- Rolls inside a ring of fixed pins and turns a robot joint: forty orbits, as seen from the output, for one turn of the output against the ring.
- Two identical discs share a reducer, half a turn apart, so 10,000 are needed yearly.
- Positions are from the disc's centre, which orbits the output's axis by 1.25 mm. The circles of pins and posts are centred on that axis.
- Pins: forty, 6.000 mm thick, in 6.006 mm grooves on a 132 mm circle.
- Cranks: 24 mm eccentrics at (±36, 0), each with loose rollers 5 × 8 mm running straight on the disc, in a cage 9.9 mm wide.
- Posts: six, 20 mm thick, fixed to the output, on an 85 mm circle at 90° and 270° and 40° either side. They must not touch.
- A 22.5 mm pinion turns on the output's axis.
- Both discs share a gap of 20 mm, between rings of 126 mm bore.
- Torque per disc: 204 N m rated, 1,020 N m in emergencies. Lost motion must stay within hundredths of a millimetre.

Forty pins, and forty orbits a turn as seen from the output, call for 39 lobes. The flank is a shortened epicycloid, corrected by 0.012 mm on the pin's radius and 0.020 mm on the pin circle's. That leaves 0.011 mm of room at tips and roots.

Rollers and pins press directly on the steel, so 16MnCr5 is forged, milled, carburised and ground. The lobes are form-ground last, from the finished crank bores, to remove what the quench has moved.

The crank bores are 24 + 2 × 5 = 34 mm. Post holes of 23.5 mm leave 0.5 mm beside each post. The 31 mm centre hole clears the pinion and leaves walls of 3.5 mm to the crank bores, the thinnest in the disc.

The disc is 9.9 mm wide, so two fit the gap with 0.2 mm to spare. Both faces are relieved by 0.5 mm inside 112 mm, and only the rim rubs. A dot on each face marks the root in line with the cranks.

The model, in CadQuery:

```python
"""Cycloid disc."""

import math
import cadquery as cq

BREAK = 0.3  # chamfer of the disc's holes
PINS = 40
LOBES = PINS - 1
PIN_D = 6
PIN_CIRCLE_R = 66
THROW = 1.25
CRANK_R = 36
PIN_RADIUS_CORRECTION = -0.012
PIN_CIRCLE_CORRECTION = -0.02
ROOT_SHARE = 0.04  # of a lobe's pitch, where the flank is an arc
STAGE_W = 20
DISC_W = STAGE_W / 2 - 0.1
DISC_RELIEF_D, DISC_RELIEF = 112, 0.5
DISC_CENTRE_D = 31
POST_HOLE_D = 23.5
MARK_R, MARK_D = 58.5, 2  # a dot on each face of a disc, at the root that lies in line with the cranks
POST_CIRCLE_R, POST_SPREAD = 42.5, 40
ECCENTRIC_D = 24
ROLLER_D = 5
CRANK_BORE_D = ECCENTRIC_D + 2 * ROLLER_D


def polar(radius, angle):
    return radius * math.cos(math.radians(angle)), radius * math.sin(math.radians(angle))


CRANK_POINTS = [(CRANK_R, 0), (-CRANK_R, 0)]
POST_POINTS = [polar(POST_CIRCLE_R, side + way * POST_SPREAD) for side in (90, 270) for way in (-1, 0, 1)]


def lobe_point(angle):
    """The disc's flank where it meets a pin at that angle: a shortened epicycloid, moved in by the pin's radius. A root lies on +x."""
    circle = cq.Vector(*polar(PIN_CIRCLE_R + PIN_CIRCLE_CORRECTION, angle))
    orbit = cq.Vector(*polar(THROW, PINS * angle))
    outward = (circle - orbit * PINS).normalized()
    flank = circle - orbit - outward * (PIN_D / 2 + PIN_RADIUS_CORRECTION)
    return flank.x, flank.y


pitch = 360 / LOBES
root = ROOT_SHARE * pitch / 2
outline = cq.Workplane("XY").moveTo(*lobe_point(-root))
for at in (k * pitch for k in range(LOBES)):
    outline = outline.threePointArc(lobe_point(at), lobe_point(at + root)).spline(
        [lobe_point(at + root + (pitch - 2 * root) * (1 - math.cos(math.pi * k / 24)) / 2) for k in range(25)]
    )
disc = outline.close().extrude(DISC_W)

disc = disc.cut(cq.Workplane("XY").circle(DISC_RELIEF_D / 2).extrude(DISC_RELIEF))
disc = disc.cut(cq.Workplane("XY", origin=(0, 0, DISC_W)).circle(DISC_RELIEF_D / 2).extrude(-DISC_RELIEF))

for d, points in ((DISC_CENTRE_D, [(0, 0)]), (CRANK_BORE_D, CRANK_POINTS), (POST_HOLE_D, POST_POINTS)):
    disc = disc.cut(cq.Workplane("XY").pushPoints(points).circle(d / 2).extrude(DISC_W))

# the full circles smaller than the relief are the mouths of the holes
disc = (
    disc.edges("%CIRCLE")
    .filter(lambda e: e.IsClosed() and e.radius() < DISC_RELIEF_D / 2 - 1)
    .chamfer(BREAK)
)

# timing marks
for z, way in ((0, 1), (DISC_W, -1)):
    disc = disc.cut(
        cq.Workplane(obj=cq.Solid.makeCone(MARK_D / 2, 0, MARK_D / 2, cq.Vector(MARK_R, 0, z), cq.Vector(0, 0, way)))
    )

result = disc
```
